Where the power lead enters a servo motor, a plastic hood 25 mm wide and 26 mm long is screwed to the flat top of the housing, and both the joint and the 6.5 mm round lead must be sealed to IP55. With the origin at the middle of the hood's front edge, on the housing, the hood's rim stops 1.25 mm up on two 4.6 mm collars at x ±9.4, y 13 mm; the lead comes in along y at a height of 5.5 mm, through an arched opening 8.5 mm wide and 3 mm long; and a plug of 14.9 × 5 mm, centred at y 21.1 mm, must pass freely in a 16.6 × 5.6 mm slot. The housing's top is flat only between x ±12.1 mm; a shallow groove runs along y on either side. The lead's pull is taken elsewhere, and 30,000 motors a year need one each.

Two leak paths meet at the front edge, under the lead. One moulding that joins gasket and cable bush leaves no seam there, and gives assembly one piece to place instead of two. Nitrile rubber, compression moulded, stands up to machine oil.

The gasket is 1.6 mm thick. The collars stop the hood at 1.25 mm, a squeeze of 22% however hard the screws are turned. Its outline is 25.4 × 26 mm, just proud of the hood's sides, and 4.7 mm holes pass the collars.

The bush is 9 mm across in an 8.5 mm opening, so the hood presses its top and sides 0.25 mm toward the lead along its 3 mm. Its flanks run down to the gasket and lean out by 2°, so the hood slides over it from above.

The window behind it is 21.4 mm wide and runs from y 3 to 24.2 mm, clear of the plug's slot. On either side of it the gasket seals on the 1.4 mm of flat between window and groove; its outer edges hang over the grooves. Lands reach in round both screws to seal them.

The part in OpenSCAD (millimetres):

```openscad
// Power seal.

$fn = 96;

SEAL_T = 1.6;
COLLAR_OD = 4.6;
HOOD_W = 25;
HOOD_L = 26;
HOOD_WALL = 1.8;
HOOD_R = 1.2;
HOOD_DRAFT = 2;
HOOD_SCREW_X = 9.4;
HOOD_SCREW_Y = 13;
HOOD_POCKET_W = 5.6;
POWER_LEAD_D = 6.5;
POWER_LEAD_Z = 5.5;
POWER_BUSH_D = 9;
POWER_BUSH_L = 3;
eps = 0.01;

function polar(r, angle) = [r * cos(angle), r * sin(angle)];

HOOD_SCREWS = [for (s = [1, -1]) [s * HOOD_SCREW_X, HOOD_SCREW_Y]];

module rounded_rectangle(w, l, r) {
    offset(r = r) square([w - 2 * r, l - 2 * r], center = true);
}

// A cable bush's shape: round about the cable at height z, with flanks that lean out to the floor.
module arch(d, z, y, length) {
    shoulder = polar(d / 2, HOOD_DRAFT);
    foot = shoulder.x + (z + shoulder.y) * tan(HOOD_DRAFT);
    steps = $fn / 2;
    sweep = 180 - 2 * HOOD_DRAFT;
    translate([0, y + length, 0])
        rotate([90, 0, 0])
            linear_extrude(length)
                polygon(concat(
                    [[-foot, 0], [foot, 0]],
                    [for (i = [0:steps]) [0, z] + polar(d / 2, HOOD_DRAFT + sweep * i / steps)]
                ));
}

// The opening of the power hood's seal: the hood's room, behind the bush.
module power_window() {
    difference() {
        translate([0, (POWER_BUSH_L + HOOD_L - HOOD_WALL) / 2])
            rounded_rectangle(HOOD_W - 2 * HOOD_WALL, HOOD_L - HOOD_WALL - POWER_BUSH_L, 1);
        for (p = HOOD_SCREWS)
            hull()
                for (k = [1, 2])
                    translate([k * p.x, p.y]) circle(d = HOOD_POCKET_W + 2.4);
    }
}

difference() {
    union() {
        linear_extrude(SEAL_T)
            difference() {
                translate([0, HOOD_L / 2])
                    rounded_rectangle(HOOD_W + 0.4, HOOD_L, HOOD_R);
                power_window();
                for (p = HOOD_SCREWS)
                    translate(p) circle(COLLAR_OD / 2 + 0.05);
            }
        arch(POWER_BUSH_D, POWER_LEAD_Z, 0, POWER_BUSH_L);
    }
    translate([0, -eps, POWER_LEAD_Z])
        rotate([-90, 0, 0])
            cylinder(d = POWER_LEAD_D, h = POWER_BUSH_L + 2 * eps);
}
```
